We need a seal between a moving conveyor belt and the fixed side guide, so that parts of 3 mm and up can't slip under the guide. Two per machine, 800 a year, each 1,920 mm long.

Heights are from the belt's top surface, depths from the guide's lower inner face. The belt's edge is 5 mm in from that face and may wander 3 mm. A ledge overhangs the face by 4 mm at a height of 30 mm. A groove is centred at 21 mm: its mouth is 2.2 mm high and 1.5 mm deep, and behind that it opens to 4.2 mm high and 3.4 mm deep.

The belt runs at 12 m/min, dry and indoors. Stay within 15 mm of the face, because goods pass beyond. A fitter must be able to press the seal in from the belt side.

The seal has to touch the belt lightly for its whole length, so it is one constant section, extruded in TPU for wear and cut to 1,920 mm.

A barbed foot holds it. The barb is 3.4 mm high behind a 2.2 mm mouth, so it catches 0.6 mm on each side, and it tapers toward the tip to go in by hand.

The body is 2 mm thick and hangs down to a lip about 0.8 mm thick. The lip ends 13 mm from the guide's face, 8 mm over the belt's edge, so 5 mm of overlap remains when the belt wanders 3 mm away. It is drawn 0.7 mm below the belt's surface, and that bend is its contact pressure.

The belt pushes the lip up, which turns the strip about its foot. The top edge then bears on the guide's face under the ledge and keeps the lip down.

CAD program (CadQuery, mm):

```python
"""Sealing strip."""

import math

import cadquery as cq

LENGTH = 1920
AXIS_Z = 65
PULLEY_D = 80
BELT_T = 2
BED_Z = AXIS_Z + PULLEY_D / 2
BELT_Z = BED_Z + BELT_T
BOX_T = 15
GUIDE_T = 19
SEAL_Z, SEAL_T = 137, 2  # top edge and thickness of the sealing strip
BEAD_Z, BEAD_W, BEAD_L, BEAD_CATCH = 128, 3.4, 3, BOX_T - 1.5  # the strip's barbed foot
LIP_L, LIP_T, LIP_PRESS = 7, 0.8, 0.7  # the strip's lip, drawn into the belt that it presses on


def seal_strip():
    """The foot is pressed in from the side; the top flange bears on the wall, and keeps the lip down.

    x runs along the belt. The belt's top surface lies on z = 107, and the guide's lower inner face on y = 15, with the belt toward +y.
    """
    heel, root, tip, lip = GUIDE_T + SEAL_T, BELT_Z + LIP_L - 1, BELT_Z - LIP_PRESS, 1.4 * LIP_T
    body = (
        cq.Workplane("YZ")
        .polyline([
            (GUIDE_T, SEAL_Z), (BOX_T + 0.5, SEAL_Z), (BOX_T, SEAL_Z - 0.5), (BOX_T, SEAL_Z - SEAL_T),
            (GUIDE_T - SEAL_T, SEAL_Z - SEAL_T), (heel - SEAL_T, root), (heel - lip, root),
            (heel + LIP_L - lip, tip), (heel + LIP_L, tip), (heel, root),
        ])
        .close()
        .extrude(LENGTH)
    )

    stem, barb = SEAL_T / 2, BEAD_W / 2
    nose = barb - BEAD_L / math.tan(math.radians(70))
    foot = (
        cq.Workplane("YZ", origin=(0, 0, BEAD_Z))
        .polyline([
            (GUIDE_T, -stem), (GUIDE_T, stem), (BEAD_CATCH, stem), (BEAD_CATCH, barb),
            (BEAD_CATCH - BEAD_L, nose), (BEAD_CATCH - BEAD_L, -nose),
            (BEAD_CATCH, -barb), (BEAD_CATCH, -stem),
        ])
        .close()
        .extrude(LENGTH)
    )
    return body.union(foot)


result = seal_strip()
```
